This arm carries the left drive wheel of an indoor robot; 20,000 a year. Origin on the pivot at the motor's face; x rearward, y up, z outboard, mm.

- Motor: 27.7 across, 37.8 long, inboard; boss 10; two M2.5 holes 8 from the pivot, on a line at 162°.
- Housing journal: 33 across, z −29 to −37, tapering 0.6° a side. The outboard pivot is on the gear cover.
- Axle at (54.4, 8) in two 686 bearings. The wheel fills z −1.5 to −16.5, hollow for 20 across to z −12.
- Gear pins, 2.5, at (7.2, 8.7), (21.6, 1.1), (33.9, 20.5).
- Cover screws, 2.2, at (−6.7, −6), (13, 21.6), (38.2, −8.5), (57.1, 31.1).
- Swing 31.9° down from a roof at y 43.1. A 9.5 N spring pulls rearward 26 from the pivot, at z −23.5.
- At the bottom of the swing, 1.5 rearward of a line at 74° through the pivot: the housing's stop, 17 to 20 from the pivot, z −20.5 to −28.5; and a switch's lever, 32.5 from the pivot, z −21 to −24.2, which stands on the line itself when free, and which the arm must press back to there to halt the drives.
- Holds the motor board's tail, 6 wide, which points from the pivot at −18°, at z −40.3.
- Wheel load 44 N; skidding, also 26 N at y −28, rearward or sideways.

The motor has to be held and the arm has to pivot, so one barrel does both. Its bore is 28.1 for the motor, and its outside, 33.4 at the root, turns in the housing. That saves a separate bearing.

I mould the arm in PC-ABS for toughness. A plate 2.5 thick is the floor of the gear case, with a rim 1.4 high round the cover. The gear pins are pressed into 2.48 holes.

The wheel's 44 N act at z −9, so I push the bearings into the hollow wheel in a tube 17.6 across. The inner one is centred at −8.5. With a sideways skid, 44 × 9 + 26 × 36 = 1330 N mm make about 3 MPa at the tube's root.

A tab on the plate meets the roof at x 29 to 40. In a skid it takes (44 × 54.4 + 26 × 28 − 230) / 34.5 = 84 N, under 4 MPa on its end. A horn above the barrel carries the spring's peg, which points inboard. When the wheel drops, the horn's side meets the housing's stop and its end presses the switch, so it reaches 34.5 from the pivot. At the barrel's end a fork cradles the board's tail, so the leads don't bend at their solder.

CAD program (FreeCAD, mm):

```python
"""Left arm. Plate of the gear case, with the barrel that holds the motor and is the arm's inner pivot, and the horn for the spring, the lower stop and the drop switch."""

import math
import FreeCAD as App
import Part
from FreeCAD import Vector

SIDES = (1, -1)  # each way from the middle
WALL = 2.5
DRAFT = 1
WALL_ROUND = 1.2  # in the inside corners of walls
PLAY = 0.2  # between mouldings that move on each other
SMALL_PILOT = 1.7
SMALL_BOSS = 5
TAIL_W = 6
TYRE_D = 72
ARM_L, PIVOT_Z, WHEEL_DROP = 55, 28, 30
ARM_RISE = math.degrees(math.asin((TYRE_D / 2 - PIVOT_Z) / ARM_L))
ARM_SWING = round(ARM_RISE + math.degrees(math.asin((WHEEL_DROP + PIVOT_Z - TYRE_D / 2) / ARM_L)), 1)
STAGES = [(0.5, 15, 30, 0.25), (0.5, 12, 53, 0.3), (0.9, 15, 36, 0.3), (1, 12, 36, 0.35)]  # module, pinion, wheel, the pinion's shift: 63.6 to 1
MIDDLE_GEAR = (21.5, -2)  # along and across the arm
INNER_GEARS = (3, 6.5)
GEAR_PIN = 2.5
SECOND_CASE_R = 16.4
THIRD_CASE_R = 19.6
AXLE_CASE_R = 21.4
CASE_SCREWS = [(-7.5, -5), (16, 19.5), (36.5, -14), (61, 22.5)]
CASE_SEAT_Z = 12.5
BARREL_D, BARREL_BORE, BARREL_L = 33.4, 28.1, 37
HORN_R, HORN_T, HORN_PEG_R, PEG_D = 34.5, 3, 26, 4.6
SPRING_Z = -23.5
SPRING_ROOM = 4
BEARING_D = 13
BEARING_W = 5
BEARING_ZS = (-11, -3)
BOX_TOP = 45.3
BOX_WALL = 2
BOX_Z0 = -30.5
BOX_Z1 = 16.8
MOTOR_BOSS = 10
MOTOR_SCREW = 8
ENCODER_Z = -40.3
CRADLE_W = 9.4
CRADLE_END = -42.5


def sin(angle):
    return math.sin(math.radians(angle))


def cos(angle):
    return math.cos(math.radians(angle))


def lean(height, draft=DRAFT):
    return abs(height) * sin(draft) / cos(draft)


def swung(point, angle):
    return point[0] * cos(angle) - point[1] * sin(angle), point[0] * sin(angle) + point[1] * cos(angle)


def heading(a, b):
    return math.degrees(math.atan2(b[1] - a[1], b[0] - a[0]))


def apex(a, b, to_a, to_b):
    """The place at these distances from a and b, left of the line between them."""
    span = math.dist(a, b)
    dx, dy = swung((to_a, 0), heading(a, b) + math.degrees(math.acos((to_a**2 + span**2 - to_b**2) / (2 * to_a * span))))
    return a[0] + dx, a[1] + dy


def outline(*corners):
    """A polygon; a corner with a third number is rounded by it."""
    points = [Vector(c[0], c[1], 0) for c in corners]
    count = len(points)
    starts, ends, arcs = [], [], []
    for i, corner in enumerate(corners):
        at = points[i]
        radius = corner[2] if len(corner) > 2 else 0
        if not radius:
            starts.append(at)
            ends.append(at)
            arcs.append(None)
            continue
        back = (points[i - 1] - at).normalize()
        on = (points[(i + 1) % count] - at).normalize()
        half = back.getAngle(on) / 2
        reach = radius / math.tan(half)
        middle = at + (back + on).normalize() * (radius / math.sin(half) - radius)
        starts.append(at + back * reach)
        ends.append(at + on * reach)
        arcs.append(Part.Arc(starts[i], middle, ends[i]).toShape())
    edges = []
    for i in range(count):
        if arcs[i]:
            edges.append(arcs[i])
        following = starts[(i + 1) % count]
        if (following - ends[i]).Length > 1e-6:
            edges.append(Part.LineSegment(ends[i], following).toShape())
    return Part.Face(Part.Wire(edges))


def rect(x0, x1, y0, y1, inset=0):
    x0, x1, y0, y1 = x0 + inset, x1 - inset, y0 + inset, y1 - inset
    return outline((x0, y0), (x1, y0), (x1, y1), (x0, y1))


def belt(*circles):
    """The outline drawn taut round circles (x, y, radius), listed anticlockwise."""
    on = lambda c, angle: Vector(c[0] + c[2] * cos(angle), c[1] + c[2] * sin(angle), 0)
    pairs = list(zip(circles, circles[1:] + circles[:1]))
    normals = [heading(a, b) - math.degrees(math.acos((a[2] - b[2]) / math.dist(a[:2], b[:2]))) for a, b in pairs]
    edges = []
    for (a, b), normal, following in zip(pairs, normals, normals[1:] + normals[:1]):
        edges.append(Part.LineSegment(on(a, normal), on(b, normal)).toShape())
        edges.append(Part.Arc(on(b, normal), on(b, normal + (following - normal) % 360 / 2), on(b, following)).toShape())
    return Part.Face(Part.Wire(edges))


def prism(face, z0, z1, end=None):
    """The face from z0 to z1, straight or drafted to the end face at z1."""
    start = face.translated(Vector(0, 0, z0))
    if end is None:
        return start.extrude(Vector(0, 0, z1 - z0))
    return Part.makeLoft([start.OuterWire, end.translated(Vector(0, 0, z1)).OuterWire], True, True)


def turned(*corners):
    """A section of (radius, z) corners revolved about z."""
    section = outline(*corners)
    section.Placement = App.Placement(Vector(0, 0, 0), App.Rotation(Vector(1, 1, 1), 120))  # upright, on the YZ plane
    return section.revolve(Vector(0, 0, 0), Vector(0, 0, 1), 360)


def placed(shape, at):
    return shape.translated(Vector(at[0], at[1], 0))


def spun(shape, angle):
    return shape.rotated(Vector(0, 0, 0), Vector(0, 0, 1), angle)


def post(at, z0, z1, d, draft=DRAFT):
    """A round boss or core pin of diameter d at z1, growing toward its root at z0."""
    return placed(turned((0, z0), (d / 2 + lean(z1 - z0, draft), z0), (d / 2, z1), (0, z1)), at)


def rooted_post(at, z0, z1, d, draft=DRAFT, radius=WALL_ROUND):
    """A post with a fillet round its root."""
    foot = d / 2 + lean(z1 - z0, draft)
    reach = radius / math.tan(math.radians(90 + draft) / 2)
    return placed(turned((0, z0), (foot + reach, z0), (foot, z0, radius), (d / 2, z1), (0, z1)), at)


def bore(at, z0, z1, d):
    return Part.makeCylinder(d / 2, abs(z1 - z0), Vector(at[0], at[1], min(z0, z1)))


def pilot(at, mouth, floor, d, draft=0.6):
    """A cored pilot hole with a lead-in for a thread-forming screw."""
    way, taper = math.copysign(0.4, floor - mouth), lean(floor - mouth, draft) / 2
    return placed(turned((0, mouth), (d / 2 + taper + 0.4, mouth), (d / 2 + taper, mouth + way), (d / 2 - taper, floor), (0, floor)), at)


def slab(x0, x1, y0, y1, z0, z1):
    return Part.makeBox(x1 - x0, y1 - y0, z1 - z0, Vector(x0, y0, z0))


CENTRES = [module * (pinion + wheel) / 2 for module, pinion, wheel, _ in STAGES]
AXLE, MIDDLE = swung((ARM_L, 0), ARM_RISE), swung(MIDDLE_GEAR, ARM_RISE)
SHAFTS = [(0, 0), apex((0, 0), MIDDLE, *CENTRES[:2]), MIDDLE, apex(MIDDLE, AXLE, *CENTRES[2:]), AXLE]
CASE_BOSSES = [swung(at, ARM_RISE) for at in CASE_SCREWS]
MOTOR_TURN = heading((0, 0), SHAFTS[1]) + 112  # turns the motor so that its board's tail swings clear of the robot's parts round it
TAIL_TURN = MOTOR_TURN - 180
MOTOR_SCREWS = [swung((end * MOTOR_SCREW, 0), MOTOR_TURN) for end in SIDES]
HORN_PEG = swung((0, HORN_PEG_R), ARM_SWING / 2)


def case_plan(grow, nose=14):
    return belt((0, 0, nose + grow), (*SHAFTS[2], SECOND_CASE_R + grow), (*AXLE, AXLE_CASE_R + grow), (*CASE_BOSSES[3], 5.4 + grow), (*SHAFTS[3], THIRD_CASE_R + grow))


def box_inside(z):
    """How far the module housing's inner faces lie inside its outline, at that depth."""
    return BOX_WALL + lean(BOX_Z1 - z, 0.6)


def spring_peg(at, root):
    """A pointed peg that ends flush with the housing's inboard face, where a wall of the robot's body keeps the spring's eye on it."""
    r = PEG_D / 2 - 0.1
    return placed(turned((0, BOX_Z0), (r - 1, BOX_Z0), (r, BOX_Z0 + 2), (r + lean(root - BOX_Z0 - 2, 0.6), root), (0, root)), at)


def plate(z, draft):
    """The plate's outline at z = 0, drafted inward toward z."""
    nose = BARREL_D / 2 - 1.4
    return prism(case_plan(1.5, nose), 0, z, case_plan(1.5 - lean(z, draft), nose))


r = BARREL_D / 2
fork, tip = SPRING_Z + SPRING_ROOM, BOX_Z0 + BOX_WALL + 1

arm = plate(WALL + 1.4, DRAFT)
arm = arm.cut(prism(case_plan(0.15), WALL, WALL + 2))
gate = (AXLE[0] + AXLE_CASE_R, AXLE[1])
arm = arm.cut(placed(slab(-2, 2, -2.5, 2.5, WALL, WALL + 2), gate))  # for the vestige of the gear cover's gate

stop_y = BOX_TOP - box_inside(WALL / 2)
arm = arm.fuse(prism(outline((23, 35), (47, 37), (40, stop_y, 1), (29, stop_y, 1)), 0, WALL)).removeSplitter()  # upper stop

barrel = rooted_post((0, 0), 0, CRADLE_END, BARREL_D - 2 * lean(CRADLE_END, 0.6), 0.6)
arm = arm.fuse(barrel.common(plate(CRADLE_END, 0.6))).removeSplitter()

cradle = (0, BARREL_D, -CRADLE_W / 2, CRADLE_W / 2)
kept = prism(rect(*cradle), -BARREL_L, CRADLE_END, rect(*cradle, lean(CRADLE_END + BARREL_L)))
arm = arm.cut(bore((0, 0), CRADLE_END, -BARREL_L, 2 * BARREL_D).cut(spun(kept, TAIL_TURN)))
arm = arm.cut(spun(slab(0, BARREL_D, -(TAIL_W + PLAY) / 2, (TAIL_W + PLAY) / 2, CRADLE_END, ENCODER_Z), TAIL_TURN))  # cradle for the encoder board's tail

horn = (-HORN_T / 2 - 0.3, HORN_T / 2 + 0.3, r - 2, HORN_R)
arm = arm.fuse(spun(prism(rect(*horn), 0, tip, rect(*horn, lean(tip, 0.6))), ARM_SWING / 2)).removeSplitter()
horn_root = spun(slab(-HORN_T / 2 - 0.3, HORN_T / 2 + 0.3, r - 1, HORN_R, 0, WALL), ARM_SWING / 2)
arm = arm.fuse(horn_root.cut(prism(case_plan(0.15), 0, WALL + 1))).removeSplitter()
notch = (-5, 5, HORN_PEG_R - 4.6, HORN_PEG_R + 4.4)
arm = arm.cut(spun(prism(rect(*notch), tip - 1, fork, rect(*notch, lean(fork - tip + 1))), ARM_SWING / 2))
arm = arm.fuse(spring_peg(HORN_PEG, 0)).removeSplitter()

arm = arm.fuse(rooted_post(AXLE, 0, BEARING_ZS[0], BEARING_D + 4.6)).removeSplitter()
bosses = [post(at, WALL, CASE_SEAT_Z, SMALL_BOSS - 0.4) for at in CASE_BOSSES]
bosses += [bore(at, -0.9, INNER_GEARS[0] - PLAY, 5.2) for at in SHAFTS[1:4]]
arm = arm.multiFuse(bosses).removeSplitter()

arm = arm.cut(turned((0, CRADLE_END), (BARREL_BORE / 2 + lean(CRADLE_END, 0.6), CRADLE_END), (BARREL_BORE / 2, 0, 0.9), (0, 0)))  # as round as the can's edge

fit, shoulder, (low, high) = BEARING_D / 2 - 0.025, BEARING_D / 2 - 1, BEARING_ZS
bearings = turned(
    (0, low),
    (fit + 0.2, low),
    (fit, low + 2.1),
    (fit, low + BEARING_W),
    (shoulder + 0.1, low + BEARING_W),
    (shoulder, high),
    (fit, high),
    (fit, high + BEARING_W - 2.1),
    (fit + 0.3, WALL),
    (0, WALL),
)
arm = arm.cut(placed(bearings, AXLE))

holes = [bore((0, 0), 0, WALL, MOTOR_BOSS + 0.1)]
holes += [bore(at, 0, WALL, 2.8) for at in MOTOR_SCREWS]
holes += [bore(at, 0, INNER_GEARS[0], GEAR_PIN - 0.02) for at in SHAFTS[1:4]]
holes += [pilot(at, CASE_SEAT_Z, WALL + 1, SMALL_PILOT) for at in CASE_BOSSES]
for hole in holes:
    arm = arm.cut(hole)

result = arm.removeSplitter()
Part.show(result)
```
